- Closes the round opening in the top of a robot's head with a dark, glossy dome, to match the see-through tinted eye lenses.
- Datum: the head's centre; heights run up from there.
- The opening is 98 mm across, and half of it lies in each of two shells, front and rear. The rear one comes off for service; the crown must then stay on the front one.
- At the opening's edge the shells' outer face is 79 mm up and the inner face 75.6. At a radius of 51.5 mm the inner face has dropped to 73.2.
- The shells' outer curve would close at a height of 93 mm; the dome should carry it on.
- Guests pat it and lean on it with up to 30 N; staff wipe it.
- 2,000 a year.

Tint, gloss and pats on the head point to smoked polycarbonate: it is transparent like the lenses, and tough. It is injection moulded with a 2 mm wall.

The outside continues the shells' curve up to 93 mm. The edge is 97.9 mm across where it enters the 98 mm opening and narrows upward by 1° a side, which gives the mould its draft and keeps the visible joint fine.

A flange 103 mm across and 1.6 mm thick lies under the shells. It is wider than the opening, so the crown can't be pulled out, and a push down is carried by its joint with the front shell. Its top is at 72.6 mm, which leaves 0.6 mm under the shell at its rim for cement. Only the front half is cemented, so the rear shell still comes away.

The sharp inside corners are blended with 1 mm. The mould's gate sits on the flange, where its mark is hidden.

The model, in CadQuery:

```python
"""Crown."""

import math
import cadquery as cq

SMALL_BLEND = 1
HEAD_R = 76
HEAD_TOP = 93
HEAD_FULL = 2.5
CROWN_R = 49
LENS_T = 2


def slope(degrees):
    return math.tan(math.radians(degrees))


def post(z0, z1, d, draft=0.5):
    """A round post, d across at z0, that thickens toward z1, or narrows if draft is negative."""
    high, base, way = abs(z1 - z0), cq.Vector(0, 0, z0), cq.Vector(0, 0, z1 - z0)
    if draft:
        solid = cq.Solid.makeCone(d / 2, d / 2 + high * slope(draft), high, base, way)
    else:
        solid = cq.Solid.makeCylinder(d / 2, high, base, way)
    return cq.Workplane(obj=solid)


def skull(wall):
    """A ball below the head's centre, a fuller dome above it."""
    r, top = HEAD_R - wall, HEAD_TOP - wall
    reach = lambda a: (math.cos(a) ** HEAD_FULL + math.sin(a) ** HEAD_FULL) ** (-1 / HEAD_FULL)
    dome = [(r * reach(a) * math.cos(a), top * reach(a) * math.sin(a)) for a in (k * math.pi / 12 for k in range(6))]
    return (
        cq.Workplane("XZ")
        .moveTo(r, 0)
        .spline(dome + [(0, top)], tangents=[(0, 1), (-1, 0)])
        .lineTo(0, -r)
        .threePointArc((r * math.sqrt(0.5), -r * math.sqrt(0.5)), (r, 0))
        .close()
        .revolve(360, (0, 0, 0), (0, -1, 0))
    )


CROWN_Z, CROWN_FLANGE = 72.6, (CROWN_R + 2.5, 1.6)  # top, radius and thickness of the flange that lies under the shells

r = CROWN_R - 0.05


def inside_corner(edge):
    """Whether the edge runs round the foot of the wall on the flange, or round the hollow under the dome."""
    start = edge.startPoint()
    out = math.hypot(start.x, start.y)
    if edge.BoundingBox().ylen < 1 or start.z < CROWN_Z - 0.01:
        return False
    return abs(out - r) < 0.01 or out < r - LENS_T


hollow = skull(LENS_T).intersect(post(CROWN_Z - 2, HEAD_TOP, 2 * (r - LENS_T), -2))

crown = (
    skull(0)
    .intersect(post(CROWN_Z, HEAD_TOP + 1, 2 * r, -1))
    .union(post(CROWN_Z, CROWN_Z - CROWN_FLANGE[1], 2 * CROWN_FLANGE[0], 0))
    .cut(hollow)
)
crown = crown.edges().filter(inside_corner).fillet(SMALL_BLEND)

result = crown
```
